A gym's weight carriage slides on two upright 25 mm rods, 128 mm apart. Your part surrounds one rod, carries a plastic guide at each end and forms one side of the carriage's frame.

Measured up from your part's lower end:
- Two cross-pieces, 40 mm square, are welded to its side, centred at 48 mm and 629 mm. They join it to its twin.
- Each guide plugs 30 mm into an end. It is 46 mm in diameter, with a 49.8 mm flange outside, and is held by a round nub 7.6 mm across, centred 15 mm in from the end.
- A pulley between the two rods reaches into your part's space from 745 mm up; stay below 735.

The worst load is 800 N of discs on one side, 184 mm from the plane of the two rods. The carriage must not bind. Six thousand a year, painted, for indoor use.

Binding is the main risk, so the guides should be far apart. The off-centre discs give 800 N x 184 mm = 147 Nm. In a 678 mm tube the guides' nubs are 648 mm apart, which brings the side force at each end down to about 227 N, shared by two rods.

The length also suits the welds. The tube runs 28 mm past the lower cross-piece and 29 mm past the upper, so the 30 mm guide seats lie almost wholly clear of them.

Stock 50 x 2 tube in S235 has the 46 mm bore the guides need, and its outside matches their flanges. Welded tube must be ordered with its inner seam removed, for a raised seam would keep the 46 mm guides from going in. It is sawn to length and drilled in a jig: one 8 mm hole through one wall, 15 mm from each end, for the nubs. The guides snap in after welding and powder coating, and can be pushed out again when worn.

The part in CadQuery (millimetres):

```python
"""Carriage tube."""

import cadquery as cq

WALL = 2
NUB_D = 8
NUB_IN = 15
GUIDE_D = 50
CARRIAGE_L = 678

length = CARRIAGE_L

tube = (
    cq.Workplane("XY")
    .circle(GUIDE_D / 2)
    .circle(GUIDE_D / 2 - WALL)
    .extrude(length)
)

nubs = (
    cq.Workplane("YZ", origin=(GUIDE_D / 2, 0, 0))
    .pushPoints([(0, z) for z in (NUB_IN, length - NUB_IN)])
    .circle(NUB_D / 2)
    .extrude(5, both=True)
)

result = tube.cut(nubs)
```
